A robot's fog chamber needs clean air from outside and none from round its electronics. Design the piece that holds the blower and guides its air. Origin: the chamber's axis at the height of its air port, x to the right, y forward.

- The chamber is 200 mm across, with a 32 mm port facing +x in a 4.9 mm wall.
- The blower is 74 mm across and 30 mm high, with its axis at (158, -21). It draws from below through a 48 mm eye and blows toward the chamber through an outlet 30 mm square outside, which is centred on the port's axis and ends at x = 120.5. Its ears take 2.9 mm tapping screws at (-30, -30) and (30, 30) from its axis.
- Outside air comes through the body's right flank at z = -35. The skin there has a radius of 221.5 mm and leans 4 degrees. A 51 × 5 mm foam filter is changed from outside, and a 70/50 mm foam ring, 6 mm thick, seals against the wall's inner face, 5 mm under the skin.

Keep 7 mm under the skin, and between z = -120 and 70. Flow is about 5 L/s of damp air; the blower weighs 90 g. 200 a year.

The air must turn from a leaning, curved wall up into the blower's eye, then sideways into a round chamber. Moulding that would take several cores, so at 200 a year I print it in PA12 powder as one piece with no joints to leak.

The intake is a 47 mm passage, with a 50 mm recess that grips the 51 mm filter. It runs into a 48 mm well below the eye. The rim follows the skin's curve 9.4 mm under it. That leaves 4.4 mm for the 6 mm foam, a squeeze of about a quarter all round.

The blower stands on a flat floor, 3 mm thick, and is screwed into two bosses, 9 mm long, with 2.3 mm holes. Its outlet opens into a box that ends in a 31.4 mm spigot with a 29 mm bore. The spigot passes through the port, and the box is hollowed to the chamber's radius, which gives the adhesive a wide face.

The model, in FreeCAD:

```python
"""Air duct."""

import math
import FreeCAD as App
import Part
from FreeCAD import Vector

PRINT_PLAY = 0.6
BODY_Z, BODY_R, BODY_DRAFT = 197, 252, 4
INLET_Z = 633
CHAMBER_D = 200
CHAMBER_WALL = 4.9
AIR_Z, AIR_HOLE, BLOWER, BLOWER_R, BLOWER_H, BLOWER_EARS = 668, 32, (158, -21), 37, 30, ((-30, -30), (30, 30))
BLOWER_EYE, INTAKE_D, INTAKE_GAP, INTAKE_L, INTAKE_SEAL, FILTER_T = 48, 50, 13, 60, (70, 6), 5  # the gap counts from the skin
INTAKE_RIM = 9.4  # under the skin: the duct's rim follows the shell's curve, so its seal is squeezed by a quarter all round

X, Z = Vector(1, 0, 0), Vector(0, 0, 1)


def sin(degrees):
    return math.sin(math.radians(degrees))


def cos(degrees):
    return math.cos(math.radians(degrees))


def tan(degrees):
    return math.tan(math.radians(degrees))


def pos(x, y, z):
    return App.Placement(Vector(x, y, z), App.Rotation())


def body_r(z):
    return BODY_R - (z - BODY_Z) * tan(BODY_DRAFT)


def on_body(z):
    """A place on the right of the body's skin, with z outward and y up the slope."""
    slope = Vector(-sin(BODY_DRAFT), 0, cos(BODY_DRAFT))
    normal = Vector(cos(BODY_DRAFT), 0, sin(BODY_DRAFT))
    return App.Placement(Vector(body_r(z), 0, z), App.Rotation(Vector(0, 1, 0), slope, normal, "ZXY"))


def bore(place, d, depth, above=1):
    cylinder = Part.makeCylinder(d / 2, depth + above, Vector(0, 0, -depth))
    return cylinder.transformed(place.toMatrix())


def below(shape, top):
    """The part of a shape that lies under the height top."""
    return shape.common(Part.makeBox(300, 300, 200, Vector(50, -150, top - 200)))


def box(x, length, width, height, z):
    """A box from x and z up, centred on y."""
    return Part.makeBox(length, width, height, Vector(x, -width / 2, z))


def skin_band(low, high, inner, outer, half):
    """A patch between two cones that lie parallel to the body's skin, centred on +x."""
    points = [Vector(body_r(z) + out / cos(BODY_DRAFT), 0, z)
              for z, out in ((low, inner), (low, outer), (high, outer), (high, inner))]
    profile = Part.Face(Part.makePolygon(points + points[:1]))
    return profile.rotated(Vector(), Z, -half).revolve(Vector(), Z, 2 * half)


def intake_ring(inlet, inner, outer):
    """A ring round the air inlet, between two depths under the skin."""
    ring = bore(inlet, INTAKE_SEAL[0], 2 * INTAKE_GAP, 0).cut(bore(inlet, INTAKE_D, 2 * INTAKE_GAP, 0))
    layer = skin_band(INLET_Z - 50, INLET_Z + 50, inner, outer, 25)
    return ring.common(layer.translated(Vector(0, 0, -AIR_Z)))


BLOWER_MOUTH = BLOWER[0] - BLOWER_R - 0.5


def make_air_duct():
    """Carries the blower, feeds it from the right air inlet alone, and leads its air into the chamber; its origin is on the chamber's axis."""
    half, wall_r = BLOWER_H / 2, CHAMBER_D / 2
    ears = [(BLOWER[0] + x, BLOWER[1] + y) for x, y in BLOWER_EARS]
    inlet = pos(0, 0, -AIR_Z) * on_body(INLET_Z)
    intake, rim = inlet * pos(0, 0, -INTAKE_GAP), intake_ring(inlet, -INTAKE_GAP - 2, -INTAKE_RIM)
    eye, well = pos(*BLOWER, -half), AIR_Z - half - INLET_Z + INTAKE_D / 2 + 5
    trunk = below(bore(intake, INTAKE_D + 1, INTAKE_L, 0), -half)
    passage = below(bore(intake, INTAKE_D - 3, INTAKE_L - 2, 0), -half - 3)

    duct = box(wall_r - 4, BLOWER_MOUTH + 8 - wall_r, BLOWER_H + 10, BLOWER_H + 8, -half - 4)
    outline = [(BLOWER_MOUTH - 6, half + 5), (BLOWER_MOUTH - 6, -half - 5), (ears[0][0] - 6, ears[0][1] - 6), (ears[0][0] + 6, ears[0][1] - 6),
               (ears[1][0] + 6, ears[1][1] - 30), (ears[1][0] + 6, half + 5)]
    points = [Vector(x, y, -half) for x, y in outline]
    plate = Part.Face(Part.makePolygon(points + points[:1])).extrude(Vector(0, 0, -3))
    duct = duct.fuse(plate).removeSplitter()

    duct = duct.multiFuse([bore(eye, BLOWER_EYE + 4, well + 2, 0), trunk, bore(intake, INTAKE_D + 4, FILTER_T + 2, 0), rim]).removeSplitter()
    duct = duct.cut([bore(eye, BLOWER_EYE, well), passage, bore(intake, INTAKE_D, FILTER_T)]).removeSplitter()
    duct = duct.multiFuse([Part.makeCylinder(4, 9, Vector(x, y, -half - 9)) for x, y in ears]).removeSplitter()
    chamber = Part.makeCylinder(wall_r + 0.1, 60, Vector(0, 0, -30)).rotated(Vector(), Z, 180)
    duct = duct.cut(chamber).removeSplitter()

    spigot = wall_r - CHAMBER_WALL - 1
    duct = duct.fuse(Part.makeCylinder((AIR_HOLE - PRINT_PLAY) / 2, 10, Vector(spigot, 0, 0), X)).removeSplitter()
    duct = duct.cut(Part.makeCylinder((AIR_HOLE - 3) / 2, 21, Vector(spigot - 1, 0, 0), X)).removeSplitter()

    duct = duct.cut(box(wall_r + 4, 30, BLOWER_H - 4, BLOWER_H - 4, -half + 2)).removeSplitter()
    duct = duct.cut(box(BLOWER_MOUTH, 30, BLOWER_H + 0.6, BLOWER_H + 0.3, -half)).removeSplitter()
    duct = duct.cut(Part.makeCylinder(BLOWER_R + 0.3, BLOWER_H + 0.3, Vector(*BLOWER, -half))).removeSplitter()
    duct = duct.cut([bore(pos(x, y, -half), 2.3, 9) for x, y in ears])
    return duct.removeSplitter()


result = make_air_duct()
Part.show(result)
```
